In the base of a powered wheelchair, this lengthwise member ties the front to the rear axle and carries an anti-tip arm. Four are needed a year. Lengths run rearward from the front face of the base, heights from the floor.

- It starts at the rear face of the front cross rail, at 25.
- A 25 mm square cross rail meets its side at 293.
- The deck lies on it at height 187.5; a 4 mm deck fixing enters it at 170.
- A round upright, 25.4 mm, stands on it at 323.
- The axle's bush, 21 mm outside, touches it from below at 325; the bush's top is at height 162.5.
- A 25 mm square arm leaves downward at 45 degrees; the centre lines meet at 343, height 175.
- The arm's roller, at 473, pushes up with at most 690 N, half the loaded chair's weight.
- Dry indoor use, wiped with disinfectant.

Deck above and bush below leave exactly 25 mm, so a stock square tube fits without any packing. The upright stands at 323 and the axle at 325, so the seat's load passes almost straight down through the tube and hardly bends it.

The roller decides the wall. Its 690 N acts 148 mm behind the axle and gives 102 N m. A 25 × 25 × 1.5 mm tube with rounded corners has a section modulus of about 970 mm³, so it sees 105 MPa, about half of what 304 stainless bears. Stainless also stands the disinfectant without paint.

The tube is sawn square in front. Its rear end is cut at 22.5 degrees, half the arm's slope, so that two equal sections meet edge to edge for the weld. The only hole is 4.1 mm in the top wall. It is drilled through the deck after welding, so the two line up whatever the heat has moved.

The part in build123d (millimetres):

```python
"""Inner rail. x runs rearward from the front face of the base; z = 0 is the tube's axis, 175 above the floor."""

import math
from build123d import *

UP = (Align.CENTER, Align.CENTER, Align.MIN)
TUBE_D = 25.4
WALL = 1.5
SQ, SQ_R = 25, 3
RIVET_HOLE = 4.1
NUT_HOLE = 6
NUT_HEAD = 7
DECK_RIVET_Y = 170
TIP_KNEE_Y = 343
TIP_SLOPE = 45
TIP_MITRE = math.tan(math.radians(TIP_SLOPE / 2))


def square_section(wall):
    with BuildSketch() as section:
        RectangleRounded(SQ, SQ, SQ_R)
        RectangleRounded(SQ - 2 * wall, SQ - 2 * wall, SQ_R - wall, mode=Mode.SUBTRACT)
    return section.sketch


def rail(start, end, wall=WALL, rivets=(), nuts=(), copes=(), mitres=()):
    """Square tube along x: holes for rivets and rivet nuts in its top, copes for posts, and mitres (x, slope) at its ends."""
    with BuildPart() as tube:
        extrude(Plane.YZ.offset(start) * square_section(wall), amount=end - start)
        for x, slope in mitres:
            split(bisect_by=Plane((x, 0, 0), z_dir=(1, -slope, 0)), keep=Keep.TOP if x < (start + end) / 2 else Keep.BOTTOM)
        for x in rivets:
            with Locations((x, 0, 0)):
                Cylinder(RIVET_HOLE / 2, SQ, align=UP, mode=Mode.SUBTRACT)
        for x in nuts:
            with Locations((x, 0, SQ / 2)):
                CounterSinkHole(NUT_HOLE / 2, NUT_HEAD / 2, SQ / 2, 90)
        for x in copes:
            with Locations((x, 0, 0)):
                Cylinder(TUBE_D / 2, 2 * SQ, mode=Mode.SUBTRACT)
    return tube.part


with BuildPart() as tube:
    add(rail(SQ, TIP_KNEE_Y + SQ, rivets=[DECK_RIVET_Y]))
    split(bisect_by=Plane((TIP_KNEE_Y, 0, 0), z_dir=(1, 0, -TIP_MITRE)), keep=Keep.BOTTOM)

result = tube.part
```
